- Connects a sliding nut to the crank of a robotic finger; it pulls the finger shut and pushes it open.
- Two parallel pins, 2 mm in diameter, 11 mm apart. Both turn in this part.
- At the nut it works in a slot 2.9 mm wide whose floor lies 2.5 mm behind the pin's centre.
- Between them it passes a slot 3.4 mm wide; at the crank the slot is 4.2 mm wide.
- It swings between 4° and 25° to the nut's path while the finger turns 80°.
- Force: up to 390 N from the motor. In a blow the crank pin shears at 920 N, and this part must survive that.
- Indoors, lightly greased, sometimes touched by damp hands.
- 800 a year.

A flat bar with two eyes is enough. It is laser-cut from 304 sheet, which resists damp hands, and both eyes are then drilled and reamed in one jig, because their distance sets where the finger stands.

The thickness of 2.66 mm nearly fills the nut's 2.9 mm slot, so the link stays upright with 0.12 mm on each side. The ends have a radius of 2.2 mm, 0.3 mm short of the slot's floor.

The weakest section is beside an eye: two strips of 1.19 x 2.66 mm. At 920 N they carry 920 / 6.3 = 146 MPa, below the yield of 304 at about 205 MPa, so the crank pin goes first.

The eyes are reamed to 2.03 mm, which gives the pins 0.03 mm of play.

CAD program (OpenSCAD, mm):

```openscad
// Drive link.

$fn = 96;

RUN = 0.03; // play of a pin in a reamed eye or a bush
LINK_PIN = 2;
DRIVE_LINK_L = 11;
DRIVE_LINK_T = 2.66;
DRIVE_LINK_R = 2.2;

module eyes(r) {
    for (x = [0, DRIVE_LINK_L])
        translate([x, 0])
            circle(r);
}

linear_extrude(DRIVE_LINK_T, center = true)
    difference() {
        hull()
            eyes(DRIVE_LINK_R);
        eyes((LINK_PIN + RUN) / 2);
    }
```
